Dirt swept up by a robot vacuum's roller has to be caught and led to the air duct while the roller follows the floor; this housing does both, 200,000 times a year. From the roller's middle (x left, y rearward, z up; floor at −20), the roller is 40 mm thick and 160 long; its 11 mm end bearing cap enters from below at x = 83 to 86, and the gear unit stands at x = −86 with an 18.4 mm boss on the axis and 2.2 mm screws at y = −27.5 and 34, z = 1. Chassis saddles of 6.5 mm bore at y = −45, z = 1, x = ±62 to 65 carry the pivot, slots at y = −32 limit the swing to 2.5° down and 4.5° up, and a rubber duct, 46 × 15 mm inside, begins at y = 23, z = 19. A guard clips on from below at x = ±40, y = ±26.6, catching at z = 2; its front bar takes the place of the hood's front wall below z = −10, 153 mm wide there and 163 mm at the hood's foot, z = −14. A threshold may push the unit up with 20 N.

The shape follows the roller, so it is one ABS moulding with 2 mm walls. The tunnel's radius is 21.5 mm, set 0.5 mm above the axis, which leaves 1.5 mm at the sides and 2 mm on top. Over the middle it opens into a raised chamber, from which a spigot leads the air out. The spigot is 0.9 mm larger than the rubber duct, so the duct grips by its own stretch.

Five comb teeth hang in the chamber, 0.6 mm above the roller, and strip hair.

Two arms reach forward with 6.2 mm pivot pins and 4.4 mm stop pins. A 20 N push at the roller gives 20 × 45 / 13 / 2 = 35 N on each stop pin, or about 9 MPa in bending where it leaves the arm.

A flange at mid-height stiffens the open foot and gives the guard's clips their edge. One end is notched from below for the bearing cap, so the roller lifts out without undoing the hood.

CAD program (CadQuery, mm):

```python
"""Roller hood. The origin lies on the floor: the roller's middle is at (0, -17, 20), with x left, y rearward and z up."""

import math
import cadquery as cq

WALL = 2
DRAFT = 0.6
SLOPE = math.tan(math.radians(DRAFT))
SMALL_COVE = 0.8
SMALL_BOSS_D = 5
SMALL_PILOT_D = 1.8
ROLLER_Y = -17
ROLLER_D = 40
ROLLER_Z = ROLLER_D / 2
HOOD_R, HOOD_HALF, HOOD_SEAM, HOOD_FOOT, HOOD_FLANGE = 21.5, 83.5, 21, 6, 26.5
DORMER_HALF = 31
DORMER_TOP = 50
BAR_Z, BAR_HALF, BAR_Y, BAR_SLANT = 8, 76, ROLLER_Y - 18.5, 5  # the guard's front bar: coarse dirt passes under it
FLOAT_Y = -62
FLOAT_X = 60
FLOAT_PIN_D = 6.2
FLOAT_STOP_Y = -49
FLOAT_STOP_D = 4.4
DRIVE_X = -86
DRIVE_BEARING_D = 15
DRIVE_BOSSES = (-27.5, 34)  # along y from the roller
END_CAP_D = 11
INLET_HALF = 23
INLET_Z0 = 31.7
INLET_Z1 = 46.7
SIDES = (1, -1)


def pad(x0, x1, y0, y1, z0, z1, draft=DRAFT):
    """The rectangle at z0, drawn up or down to z1 and narrowing on the way."""
    plane = cq.Plane(((x0 + x1) / 2, (y0 + y1) / 2, z0), (1, 0, 0), (0, 0, z1 - z0))
    return cq.Workplane(plane).rect(abs(x1 - x0), abs(y1 - y0)).extrude(abs(z1 - z0), taper=draft)


def rods(diameter, x0, x1, *centres):
    """Discs in y and z, drawn straight along x."""
    return cq.Workplane("YZ", origin=(min(x0, x1), 0, 0)).pushPoints(centres).circle(diameter / 2).extrude(abs(x1 - x0))


def hood_shape(grow):
    """The room that the roller turns in, with the dormer that leads the air away; grown by a wall, the hood's outside."""
    r, half = HOOD_R + grow, HOOD_HALF + 1.1 * grow
    plan = (-half, half, ROLLER_Y - r, ROLLER_Y + r)
    shape = rods(2 * r - 0.02, -100, 100, (ROLLER_Y, ROLLER_Z + 0.5)).intersect(pad(*plan, HOOD_SEAM, DORMER_TOP))
    shape = shape.union(pad(-DORMER_HALF - grow, DORMER_HALF + grow, ROLLER_Y - 6 - grow, ROLLER_Y + r, HOOD_SEAM, DORMER_TOP - WALL + grow))
    if grow:
        return shape.union(pad(*plan, HOOD_SEAM, HOOD_FOOT))
    drop = (HOOD_SEAM - HOOD_FOOT) * SLOPE
    return shape.union(pad(-half - drop, half + drop, ROLLER_Y - r - drop, ROLLER_Y + r + drop, HOOD_FOOT, HOOD_SEAM))


def hood_notch():
    """Takes the roller's end cap from below."""
    r = END_CAP_D / 2 + 0.1
    return (
        cq.Workplane("YZ", origin=(HOOD_HALF - 1, 0, 0))
        .moveTo(ROLLER_Y - r, ROLLER_Z)
        .lineTo(ROLLER_Y - r - 0.2, HOOD_FOOT)
        .lineTo(ROLLER_Y + r + 0.2, HOOD_FOOT)
        .lineTo(ROLLER_Y + r, ROLLER_Z)
        .threePointArc((ROLLER_Y, ROLLER_Z + r), (ROLLER_Y - r, ROLLER_Z))
        .close()
        .extrude(3.6)
    )


SPIGOT_ROOT, SPIGOT_END, SPIGOT_STRETCH = ROLLER_Y + HOOD_R + 1, ROLLER_Y + HOOD_R + WALL + 5, 0.45  # the bellows is stretched over it
INLET_MID = (INLET_Z0 + INLET_Z1) / 2
INLET_HEIGHT = INLET_Z1 - INLET_Z0


def hood_spigot():
    outline = cq.Sketch().rect(INLET_HEIGHT + 2 * SPIGOT_STRETCH, 2 * (INLET_HALF + SPIGOT_STRETCH)).vertices().fillet(2)
    return cq.Workplane("ZX", origin=(0, SPIGOT_ROOT, INLET_MID)).placeSketch(outline).extrude(SPIGOT_END - SPIGOT_ROOT, taper=DRAFT)


def hood_window():
    outline = cq.Sketch().rect(2 * (INLET_HALF - 1), INLET_HEIGHT - 2).vertices().fillet(1)
    depth = SPIGOT_END - (ROLLER_Y + HOOD_R - 0.5)
    return cq.Workplane("XZ", origin=(0, SPIGOT_END, INLET_MID)).placeSketch(outline).extrude(depth, taper=DRAFT)


GUARD_Z = HOOD_FOOT - WALL


def bar_arch(grow):
    """The way in under the guard's front bar; grown by a wall, the bar's top."""
    half, top, drop = BAR_HALF + grow / 4, BAR_Z + grow, BAR_Z - GUARD_Z + grow
    foot = half + BAR_SLANT * drop / (BAR_Z - GUARD_Z)
    return (
        cq.Workplane("XZ", origin=(0, BAR_Y, 0))
        .polyline([(-foot, GUARD_Z), (foot, GUARD_Z), (half, top), (-half, top)])
        .close()
        .extrude(BAR_Y - (ROLLER_Y - HOOD_R - 3))
    )


drive_points = [(ROLLER_Y + y, HOOD_SEAM) for y in DRIVE_BOSSES]

flange = pad(DRIVE_X + 0.5, HOOD_HALF + 1, ROLLER_Y - HOOD_FLANGE, ROLLER_Y + HOOD_FLANGE, HOOD_SEAM - 1, HOOD_SEAM + 1, 0).union(
    pad(DRIVE_X + 0.5, DRIVE_X + 9, ROLLER_Y, ROLLER_Y + DRIVE_BOSSES[1], HOOD_SEAM - 1, HOOD_SEAM + 1, 0)
)
hood = (
    hood_shape(WALL)
    .union(flange)
    .union(rods(SMALL_BOSS_D + 0.4, DRIVE_X, DRIVE_X + 9, *drive_points))
    .union(hood_spigot())
)
for side in SIDES:  # arms with their pivot and stop pins
    for way in SIDES:
        hood = hood.union(pad(side * (FLOAT_X - 2), side * (FLOAT_X + 1.6), FLOAT_Y - 3.5, ROLLER_Y - HOOD_R - 0.5, HOOD_SEAM, HOOD_SEAM + way * 4.2))
    hood = hood.union(rods(FLOAT_PIN_D, side * FLOAT_X, side * (FLOAT_X + 5.5), (FLOAT_Y, HOOD_SEAM)))
    hood = hood.union(rods(FLOAT_STOP_D, side * FLOAT_X, side * (FLOAT_X + 5.5), (FLOAT_STOP_Y, HOOD_SEAM)))
hood = hood.cut(hood_shape(0))
for x in (-20, -10, 0, 10, 20):  # the comb that strips hair from the roller
    hood = hood.union(pad(x - 0.7, x + 0.7, ROLLER_Y - 4, ROLLER_Y + 3, DORMER_TOP - 1, ROLLER_D + 0.6))
hood = (
    hood.cut(hood_notch())
    .cut(rods(DRIVE_BEARING_D + 3.8, -HOOD_HALF + 0.4, -140, (ROLLER_Y, ROLLER_Z)))
    .cut(rods(SMALL_PILOT_D, DRIVE_X + 7.5, -140, *drive_points))
    .cut(hood_window())
    .cut(bar_arch(WALL))
)

# the middles of the long inside corners
long_corners = [
    (0, ROLLER_Y - HOOD_R - WALL, HOOD_SEAM + 1),  # flange, front
    (0, ROLLER_Y - HOOD_R - WALL, HOOD_SEAM - 1),
    (0, ROLLER_Y + HOOD_R + WALL, HOOD_SEAM - 1),  # flange, rear
    (0, ROLLER_Y - 6 - WALL, 42.6),  # dormer's foot
    (0, ROLLER_Y - 6, DORMER_TOP - WALL),  # dormer's ceiling
    (0, ROLLER_Y + HOOD_R, DORMER_TOP - WALL),
    (HOOD_HALF, ROLLER_Y, ROLLER_Z + 0.5 + 2 * HOOD_R / math.pi),  # end walls, at the arcs' centres of mass
    (-HOOD_HALF, ROLLER_Y, ROLLER_Z + 0.5 + 2 * HOOD_R / math.pi),
]
edges = [hood.edges(cq.selectors.NearestToPointSelector(point)).val() for point in long_corners]
result = hood.newObject(edges).fillet(SMALL_COVE)
```
